- Hangs the gripping rails of a bottle clamp from a moving bar above. Two to a jaw, four to a machine, 40 a year.
- Datum: the bar's top outer edge, chamfered by 9 mm. The bar is 25 mm thick and 32 mm high, with an M8 thread in its outer face 17 mm down.
- The rails bolt on with M8 at 212, 294 and 351 mm down, against a face 48 mm inward of the bar's outer face. Each needs some height adjustment.
- The next hanger stands 84 mm along the bar, centre to centre.
- The jaw closes with 75 N, shared by two hangers. In the worst case the lowest rail takes it all.
- The jaw has 7 mm of stroke in reserve for everything that gives.
- The conveyor's chain runs 385 mm down. Spilt drink is common.

Stiffness decides the thickness, because whatever the hanger bends is lost from the 7 mm of reserve. In 6 mm stainless flat, 44 mm wide, 37.5 N at the middle rail bends it about 1.5 mm below the bar. At 4 mm it would be 5 mm, most of the reserve.

The top is folded into a 24 mm hook that sits on the bar, so the M8 bolt only has to hold it against the face. If the lowest rail takes the whole load, the stress at the 9 mm bolt hole is 37.5 × 334/210 = 60 MPa.

Between 89 and 150 mm down, the strip is cranked inward by 48 mm to reach the rails' plane. Three upright slots, 9 mm wide, let the rails be set in height by 26, 28 and 10 mm, from the top down. The foot ends 20 mm above the chain. Blank and slots are laser-cut and the strip is folded with a 9 mm inside radius. The hole by the hook is drilled after folding, because its edge lies only 3.5 mm from the bend.

CAD program (build123d, mm):

```python
"""Clamp hanger. Origin: the inside corner of its hook."""

from build123d import *

X = Vector(1, 0, 0)
Y = Vector(0, 1, 0)
CLEAR = {3: 3.4, 4: 4.5, 5: 5.5, 6: 6.6, 8: 9, 10: 11, 12: 13.5, 20: 21}  # clearance holes
BAR_T, BAR_R = 6, 9  # stainless flat and its bend radius
RAIL_Z = (934, 991, 1073)
RAIL_SLOTS = ((-3, 7), (-19, 9), (-26, 0))  # each rail's slot, below and above its bolt
CLAMP_HANGER_W = 44
JAW_OUT, JAW_IN, CRANK_Z, JAW_FOOT = 124, 76, (1135, 1196), 920  # inner faces of a hanger from the lane's middle, above and below the crank
JAW_TOP = 1285
JAW_HOOK = 24
JAW_BOLT_Z = 1268


def facing(point, way):
    """A place at point whose Z is way."""
    way = Vector(way)
    return Location(Plane(origin=point, x_dir=Y if abs(way.X) > 0.9 else X, z_dir=way))


def rounds(d, starts, way, length, mode=Mode.ADD):
    """A cylinder from each start."""
    with Locations(*[facing(p, way) for p in starts]):
        Cylinder(d / 2, length, align=(Align.CENTER, Align.CENTER, Align.MIN), mode=mode)


def holes(d, starts, way, depth):
    rounds(d, starts, way, depth, Mode.SUBTRACT)


def folded_section(line, thickness, radius):
    """Sheet whose middle runs through these corners, bent at this inside radius."""
    with BuildSketch() as section:
        with BuildLine():
            FilletPolyline(*line, radius=radius + thickness / 2)
        trace(line_width=thickness)
    return section.sketch


def rail_slots(y, top):
    """Cuts the three slots of a hanger whose inner face lies at y and whose origin is at the height top."""
    for z, (low, high) in zip(RAIL_Z, RAIL_SLOTS):
        with BuildSketch() as slot:
            SlotCenterToCenter(high - low, CLEAR[8], rotation=90)
        extrude(Plane.XZ.offset(-y) * Pos(0, z + (low + high) / 2 - top) * slot.sketch, amount=BAR_T, mode=Mode.SUBTRACT)


crank, mid = JAW_OUT - JAW_IN, BAR_T / 2
with BuildPart() as piece:
    line = [(JAW_HOOK, mid), (-mid, mid), (-mid, CRANK_Z[1] - JAW_TOP), (crank - mid, CRANK_Z[0] - JAW_TOP), (crank - mid, JAW_FOOT - JAW_TOP)]
    extrude(Plane.YZ * folded_section(line, BAR_T, BAR_R), amount=CLAMP_HANGER_W / 2, both=True)
    holes(CLEAR[8], [(0, 0, JAW_BOLT_Z - JAW_TOP)], -Y, BAR_T)
    rail_slots(crank, JAW_TOP)

result = piece.part
```
